- **Job:** half of the back wall behind a bay of cooking appliances. It shields the building and ties the side walls together.
- **Datum:** the bay's centre plane, the panel's bottom edge and its front face.
- **Beside it:** an identical panel meets it at the centre plane, and a side wall stands at 682 mm. Each joint has five M6 bolts, 19 mm behind the front face, at heights of 60, 422, 784, 1,146 and 1,508 mm.
- **Above:** the hood's back stands at 1,568 mm, with M6 bolts at 90 and 592 mm from the centre, 26 mm back.
- **Below:** base angles take M6 bolts at 90, 290, 392 and 592 mm, also 26 mm back.
- **Load:** up to 1,000 N of hood weight from above.
- **Room:** 65 mm behind the front face.
- **Surroundings:** hot grease, caustic cleaner.
- **Quantity:** 600 a year.

The panel needs a smooth front and bolted joints on all four edges. A shallow pan gives both: 1.2 mm stainless 304, laser cut, with four 51 mm flanges folded backward. All 16 bolt holes are in the flanges, so no fastener shows on the washed face and the nuts can be reached from behind.

The load gives 1,000 / (682 × 1.2) = 1.2 MPa. With its edges held straight by the flanges, a 682 mm wide sheet of this thickness buckles at about 2.2 MPa, so 1.2 mm is enough.

The hole pattern is symmetrical about the panel's middle: 90 and 592 mm, 290 and 392 mm. One part therefore serves both halves of the wall. The flanges run on until they nearly meet at the corners. The holes are 7 mm, which gives the M6 bolts room to take up folding errors.

CAD program (FreeCAD, mm):

```python
"""Rear panel. Its bottom edge lies at z = 178, so heights here are 178 mm more than in the brief."""

import math
import FreeCAD as App
import Part
from FreeCAD import Vector

T = 1.2
BOLT_HOLE = 7
DEPTH = 1270
REAR = 1219
WALL_X = 682
WALL_BOTTOM = 178
WALL_TOP = 1746
WALL_HEIGHT = WALL_TOP - WALL_BOTTOM
FLANGE = DEPTH - REAR


def row(first, last, count):
    return [first + (last - first) * k / (count - 1) for k in range(count)]


WALL_BOLT_ZS = row(WALL_BOTTOM + 60, WALL_TOP - 60, 5)
REAR_BOLT_XS = (90, 290, WALL_X - 290, WALL_X - 90)


def flange(length, across):
    """The flange at the lower edge of a sheet of this size, centred on the origin."""
    z = -across / 2
    inside, outside = (2 * T - r * math.sqrt(0.5) for r in (T, 2 * T))
    half = length / 2 - 2 * T - 0.2
    a = Vector(-half, FLANGE, z)
    b = Vector(-half, 2 * T, z)
    c = Vector(-half, 0, z + 2 * T)
    d = Vector(-half, T, z + 2 * T)
    e = Vector(-half, 2 * T, z + T)
    f = Vector(-half, FLANGE, z + T)
    profile = Part.Wire([
        Part.LineSegment(a, b).toShape(),
        Part.Arc(b, Vector(-half, outside, z + outside), c).toShape(),
        Part.LineSegment(c, d).toShape(),
        Part.Arc(d, Vector(-half, inside, z + inside), e).toShape(),
        Part.LineSegment(e, f).toShape(),
        Part.LineSegment(f, a).toShape(),
    ])
    bend = Part.Face(profile).extrude(Vector(2 * half, 0, 0))
    # the walls run on until their inner edges nearly meet; the weld that closes the corner is left out
    wall_length = length - 2 * (T + 0.1)
    wall = Part.makeBox(wall_length, FLANGE - 3 * T, T, Vector(-wall_length / 2, 3 * T, z))
    return bend.fuse(wall)


panel = Part.makeBox(
    WALL_X - 4 * T, T, WALL_HEIGHT - 4 * T,
    Vector(-WALL_X / 2 + 2 * T, 0, -WALL_HEIGHT / 2 + 2 * T),
)
for angle in (0, 90, 180, 270):
    size = (WALL_HEIGHT, WALL_X) if angle % 180 else (WALL_X, WALL_HEIGHT)
    panel = panel.fuse(flange(*size).rotated(Vector(0, 0, 0), Vector(0, 1, 0), angle))
panel = panel.removeSplitter().translated(Vector(WALL_X / 2, 0, (WALL_BOTTOM + WALL_TOP) / 2))

seam_holes = [
    Part.makeCylinder(BOLT_HOLE / 2, WALL_X, Vector(0, 19, z), Vector(1, 0, 0))
    for z in WALL_BOLT_ZS
]
back_holes = [
    Part.makeCylinder(BOLT_HOLE / 2, 2 * T, Vector(x, 26, WALL_TOP), Vector(0, 0, -1))
    for x in REAR_BOLT_XS[::3]
]
base_holes = [
    Part.makeCylinder(BOLT_HOLE / 2, 2 * T, Vector(x, 26, WALL_BOTTOM))
    for x in REAR_BOLT_XS
]

result = panel.cut(seam_holes + back_holes + base_holes)
Part.show(result)
```
